Inside a robot's forearm, a gear at the rear drives a reducer at the front. Please design the shaft between them.

Both neighbours end in male splines, module 1, 57 teeth, 59 mm outside. Along the axis, the gear's spline lies from 0 to 24 mm and the reducer's from 530 to 554, pointing at each other. A second shaft, 40 mm across, runs through the middle at its own speed and must not be touched. The forearm's bore round it is 116 at its narrowest, but the way in from the front is only 68 across.

It carries 30 N m, 75 at peak, in both directions, at up to 800 rpm. The neighbours have their own bearings, and the shaft has to go in from the front with no fastening to reach. Two castings set the distance between the splines, so allow some end play. 500 a year.

Space decides the size here, not strength. The male splines are 59 across, so the shaft must be a tube with a female spline in each end. Precision tube 65 x 5 in 42CrMo4 passes the 68 opening. Its 55 bore leaves 7.5 mm round the inner shaft, and it is bought with the right bore, so it is only sawn, grooved, splined and blackened.

Behind each spline is a relief groove, 60 across and 4 wide, where the cutting tool runs out. It is the thinnest place, with a 2.5 mm wall. At 75 N m the shear there is 75,000 / (2 x 3,070 x 2.5) = 5 MPa.

Each socket is 24 deep, with 20 of spline in mesh. The tube is 553 long, and the steps in its bore stand 0.5 mm off the male ends. So it floats 0.5 mm each way, is held by its neighbours alone and needs no clip or screw.

The part in CadQuery (millimetres):

```python
"""J4 shaft. It lies along Z with the gear's end low, and the brief's 0 is at z = 362."""

import math
import cadquery as cq


def polar(radius, angle):
    return radius * math.cos(math.radians(angle)), radius * math.sin(math.radians(angle))


BACKLASH = 0.05  # of the module, off each gear's teeth
SPLINE_PLAY = 0.04
SPLINE_RELIEF = 4  # the groove behind each spline, where the tool runs out

start, end = 362.5, 915.5
outside, inside, edge = 65, 55, 0.5
module, count = 1, 57  # count: splines
socket = 24  # how far the mating shaft enters


def flank(module, count, thinner):
    """Root, start of the involute, pitch point and tip of a tooth gap, as (radius, half angle), at a pressure angle of 20."""
    pitch = module * count / 2
    base, root = pitch * math.cos(math.radians(20)), pitch - 1.25 * module

    def involute(radius):
        angle = math.acos(min(base / radius, 1))
        return math.tan(angle) - angle

    radii = (root, max(base, root + 0.1 * module), pitch, pitch + 1.25 * module)
    return [(r, math.degrees((math.pi * module / 2 + thinner) / 2 / pitch + involute(r) - involute(pitch))) for r in radii]


def spline_slot(module, count):
    """One flank of the slot that takes a spline's tooth."""
    return [polar(r, 180 / count - a) for r, a in flank(module, count, BACKLASH * module - 2 * SPLINE_PLAY)]


def spline_slots(z0, z1):
    side = spline_slot(module, count)
    root, foot, pitch, tip = side
    other_root, other_foot, other_pitch, other_tip = [(x, -y) for x, y in side]
    slot = (
        cq.Workplane("XY", origin=(0, 0, z0))
        .moveTo(*root)
        .lineTo(*foot)
        .threePointArc(pitch, tip)
        .lineTo(*other_tip)
        .threePointArc(other_pitch, other_foot)
        .lineTo(*other_root)
        .close()
        .extrude(z1 - z0)
        .val()
    )
    return cq.Workplane("XY").polarArray(0, 0, 360, count).eachpoint(lambda loc: slot.moved(loc))


shaft = (
    cq.Workplane("XY", origin=(0, 0, start))
    .circle(outside / 2)
    .circle(inside / 2)
    .extrude(end - start)
    .faces("<Z or >Z")
    .edges()
    .chamfer(edge)
)

# The spline in each end, and its relief
for mouth, way in ((start, 1), (end, -1)):
    floor, relief = mouth + way * socket, mouth + way * (socket - SPLINE_RELIEF)
    groove = cq.Workplane("XY", origin=(0, 0, min(relief, floor))).circle((count + 3) / 2).extrude(SPLINE_RELIEF)
    shaft = shaft.cut(groove).cut(spline_slots(*sorted((mouth, relief))))

result = shaft
```
